In a pneumatic gripper, a small roller on a fixed pin pushes a jaw round by running in a slot.
- Pin: hardened and ground, 4.01 mm.
- Slot: hardened and ground, 7.00 mm wide, in a lobe 9.0 mm thick.
- The pin is held in a fork with 9.6 mm between its cheeks, and the roller must turn freely there.
- Force: up to 1.75 kN across the roller, reversing with each stroke.
- Play: about 0.01 mm on the pin and 0.01 mm in the slot, since both show up at the jaw.
- Greased at assembly, in a dry and slightly dusty place.
- 3,000 a year.

A roller turns on its pin and rolls along the slot, so the slot's flanks are spared most of the rubbing. That needs a hard surface inside and out. 100Cr6 hardens right through, which suits a wall of only 1.5 mm.

It is turned from bar, hardened to 60 HRC and ground on both diameters: 6.99 mm outside for the slot and 4.02 mm inside for the pin. Grinding alone would not keep both plays close to 0.01 mm, so rollers are sorted by size and matched to slot and pin.

The length is 9.2 mm. It covers the 9.0 mm lobe and leaves 0.2 mm to each cheek. All edges have 0.3 mm chamfers, so 8.6 mm of the bore bears: 1,750 / (4.01 x 8.6) = 51 MPa on the greased pin.

The model, in FreeCAD:

```python
"""Roller."""

import FreeCAD as App
import Part
from FreeCAD import Vector

EDGE = 0.3  # broken edges and lead-ins
MATCHED = 0.01  # play of a jaw's pivot, roller bore and slot: ground to IT6, sorted by size and paired to 0.005 to 0.011
SLOT_W = 7
LOBE_W = 9
DRIVE_PIN_D = 4.01
ROLLER_D, ROLLER_BORE, ROLLER_L = SLOT_W - MATCHED, DRIVE_PIN_D + MATCHED, LOBE_W + 0.2
outer = ROLLER_D
bore = ROLLER_BORE
length = ROLLER_L
edge = EDGE

body = Part.makeCylinder(outer / 2, length)
body = body.cut(Part.makeCylinder(bore / 2, length + 2, Vector(0, 0, -1)))
if edge:
    body = body.makeChamfer(edge, [e for e in body.Edges if isinstance(e.Curve, Part.Circle)])

result = body
Part.show(result)
```
